An infrared sensor in the tower of a laboratory instrument checks that a beaker stands in front of it. A pane has to close the tower's wall before it.

- Seat: a recess in the white ABS wall, 15 mm wide and 58 mm high with fully round ends, 1.5 mm deep. A 2 mm ledge runs all round, and the opening inside it is 11 x 54 mm.
- The pane ends flush with the wall's outer face.
- Infrared passes out and back through it; the electronics behind must not be seen.
- A rib between emitter and receiver reaches to the pane's back, so the pane must stay thin and flat.
- Splashes of dilute acid and alkali, and wiping with a damp cloth. No liquid may get in.
- No load except a finger's touch.
- 600 a year.

The material does the work here: black acrylic of the grade that passes infrared hides the board and lets the beam through. Clear sheet would show the electronics, and ordinary black sheet would block the sensor.

The pane is flat and has one outline, so it is laser-cut from 1.5 mm sheet, with no tool to pay for. That thickness fills the recess flush. It also keeps narrow the path by which light can creep inside the pane from emitter to receiver, past the rib.

At 14.7 x 57.7 mm it has 0.15 mm of play all round. It still overlaps the ledge by 1.85 mm, which is enough for a continuous line of glue that holds it and keeps liquid out. The fully round ends follow the recess. There are no holes, so nothing else needs sealing.

The model, in CadQuery:

```python
"""Sensor window."""

import cadquery as cq

WINDOW_W, WINDOW_Z, WINDOW_T = 15, (150, 208), 1.5

result = (
    cq.Workplane("XY")
    .slot2D(WINDOW_Z[1] - WINDOW_Z[0] - 0.3, WINDOW_W - 0.3, 90)
    .extrude(WINDOW_T)
)
```
